The piston carries a magnet to and from the end wall of a gripper. Heights in mm from the cylinder's floor.
- Bore 22 up to a stop rim at 31.0, 20 inside and 0.75 deep, where the front damper seats; then a pocket 16.5 across to an end wall at 56.0. Air must pass along the pocket.
- Stroke 20. At the forward stop the magnet ends at 55.8.
- Carries a magnet 14 x 10 on a steel disc 14 x 6; the sheet pulls the magnet with up to 52 N.
- Carries a latch magnet 5 x 3 at the rear, facing a steel disc sunk 0.2 in the floor. They must never touch.
- A damper at each end, 15.6 inside, 19.5 outside, 1 thick, may yield 0.25 before metal meets metal. The rear one rests on the floor.
- One O-ring 18 x 2; two split guide bands 22 x 20 x 2.
- 6 bar, 5 to 60 °C, two million strokes.
- 3,000 a year.

Steel round the magnet would short its field, and weight adds to every blow, so the piston is aluminium 6061-T6, turned from bar. Lands, grooves, stem and cup come from one chucking and so run true.

The lands are 21.6 mm across, so only the bands and the seal touch the bore. An 18.7 mm groove squeezes the O-ring by about 17%. The 15.5 mm stem leaves air 0.5 mm all round in the pocket.

Its cup, 14.1 mm across and 11 mm deep, takes the steel disc and 5 mm of the magnet, both bonded. Less the chamfers, the magnet's lap is π × 14 × 4.5 = 198 mm², so 52 N shears it at 0.26 MPa. A well below takes spare adhesive, and its 2 mm vent lets the air out.

The rear hub centres its damper and stands 0.75 mm high, which leaves the 0.25 mm of yield. The latch magnet's pocket is 3.2 mm deep, so the magnet sits 0.2 mm below the hub's face.

The model, in FreeCAD:

```python
"""Piston, standing on its rear face: z = 0 is the face round the rear hub, 1 mm above the cylinder's floor when drawn back.

FLOOR_Z, BODY_L, HEIGHT and PISTON_Z count from the housing's rear end, FACE_Z and POCKET_Z from its seam at BODY_L.
"""

import math

import FreeCAD as App
import Part
from FreeCAD import Vector

DRILL_POINT = 140
FLAT_POINT = 180
LEAD_IN, SHORT_LEAD_IN = 0.4, 0.3
EDGE = 0.2
BODY_L = 46.2
HEIGHT = 70.2
BORE_D = 22
FLOOR_Z = 13.2
STROKE = 20
SPIGOT_L = 2
END_WALL = 0.8
TREAD_PROUD = 0.2
FACE_Z = HEIGHT - TREAD_PROUD - BODY_L
POCKET_Z = FACE_Z - END_WALL
MAGNET_D, MAGNET_T = 14, 10  # ground to +-0.05
BACKING_T = 6  # +-0.02
MAGNET_GAP = 0.2  # on the metal stop; 0.07 at least, with the floors of pocket and cup +-0.03 from the stop faces
MAGNET_LAP, BOND_LINE = 5, 0.05  # the magnet is bonded this deep in the piston's cup
LATCH_D, LATCH_T = 5, 3  # 2 N on the keeper holds the released state
SUNK = 0.2  # latch magnet and keeper lie below their faces and can't strike each other
GLUE_PLAY = 0.1
LATCH_SEAT_D, LATCH_SEAT_DEPTH = LATCH_D + 2 * GLUE_PLAY, LATCH_T + SUNK
DAMPER_ID = 15.6
DAMPER_T = 1
DAMPER_SQUEEZE = 0.25  # until metal meets metal
PISTON_D, END_LAND = 21.6, 0.8
STEM_D, HUB_H = DAMPER_ID - GLUE_PLAY, DAMPER_T - DAMPER_SQUEEZE  # stem and rear hub centre the dampers
PISTON_Z = FLOOR_Z + DAMPER_T
PISTON_L = BODY_L - SPIGOT_L - STROKE - PISTON_Z
CUP_D, CUP_DEPTH = MAGNET_D + 2 * BOND_LINE, BACKING_T + MAGNET_LAP
CUP_Z = BODY_L + POCKET_Z - MAGNET_GAP - MAGNET_T - BACKING_T - STROKE - PISTON_Z
STEM_Z = CUP_Z + CUP_DEPTH
WELL_D, WELL_DEPTH, VENT_D = 10, 7, 2  # under the cup: takes spare adhesive and lets the air out
VENT_Z = CUP_Z - WELL_DEPTH / 2
SEAL_Z, SEAL_GROOVE_D, SEAL_GROOVE_W = PISTON_L / 2, 18.7, 2.6  # squeezes the seal 11 to 21%
BAND_ID = 20
BAND_W = 2
BAND_GROOVE_W = BAND_W + 0.1
BAND_HEIGHTS = [END_LAND + BAND_GROOVE_W / 2, PISTON_L - END_LAND - BAND_GROOVE_W / 2]


def half_section(points):
    """The section of a round piece about Z, from (radius, z) corners."""
    corners = [Vector(r, 0, z) for r, z in points]
    return Part.Face(Part.makePolygon(corners + corners[:1]))


def revolve(section):
    return section.revolve(Vector(0, 0, 0), Vector(0, 0, 1), 360)


def point_length(d, angle=DRILL_POINT):
    return 0 if angle == FLAT_POINT else d / 2 / math.tan(math.radians(angle / 2))


def blind_hole(d, depth, mouth=None, angle=DRILL_POINT):
    """The room that a drill leaves below z = 0."""
    rim = [(mouth / 2, 0), (d / 2, (d - mouth) / 2)] if mouth else [(d / 2, 0)]
    return revolve(half_section([(0, 0), *rim, (d / 2, -depth), (0, -depth - point_length(d, angle))]))


piston_r, stem_r = PISTON_D / 2, STEM_D / 2
piston = revolve(half_section([
    (0, -HUB_H),
    (stem_r - SHORT_LEAD_IN, -HUB_H),
    (stem_r, -HUB_H + SHORT_LEAD_IN),
    (stem_r, 0),
    (piston_r - SHORT_LEAD_IN, 0),
    (piston_r, SHORT_LEAD_IN),
    (piston_r, PISTON_L - SHORT_LEAD_IN),
    (piston_r - SHORT_LEAD_IN, PISTON_L),
    (stem_r, PISTON_L),
    (stem_r, STEM_Z - EDGE),
    (stem_r - EDGE, STEM_Z),
    (0, STEM_Z),
]))

# Grooves of the seal and the guide bands
for d, heights, width in (SEAL_GROOVE_D, [SEAL_Z], SEAL_GROOVE_W), (BAND_ID, BAND_HEIGHTS, BAND_GROOVE_W):
    for z in heights:
        low, high = z - width / 2, z + width / 2
        groove = half_section([(d / 2, low), (BORE_D / 2, low), (BORE_D / 2, high), (d / 2, high)])
        piston = piston.cut(revolve(groove))

# Cup of the backing disc and the magnet, with its vented well
cup = blind_hole(CUP_D, CUP_DEPTH, CUP_D + 2 * SHORT_LEAD_IN, FLAT_POINT)
well = blind_hole(WELL_D, CUP_DEPTH + WELL_DEPTH)
piston = piston.cut(cup.translated(Vector(0, 0, STEM_Z)))
piston = piston.cut(well.translated(Vector(0, 0, STEM_Z)))
piston = piston.cut(Part.makeCylinder(VENT_D / 2, STEM_D, Vector(0, 0, VENT_Z), Vector(1, 0, 0)))

# Pocket of the latch magnet
seat = blind_hole(LATCH_SEAT_D, LATCH_SEAT_DEPTH, LATCH_SEAT_D + 2 * LEAD_IN, FLAT_POINT)
seat.Placement = App.Placement(Vector(0, 0, -HUB_H), App.Rotation(Vector(1, 0, 0), 180))
piston = piston.cut(seat)

result = piston
Part.show(result)
```
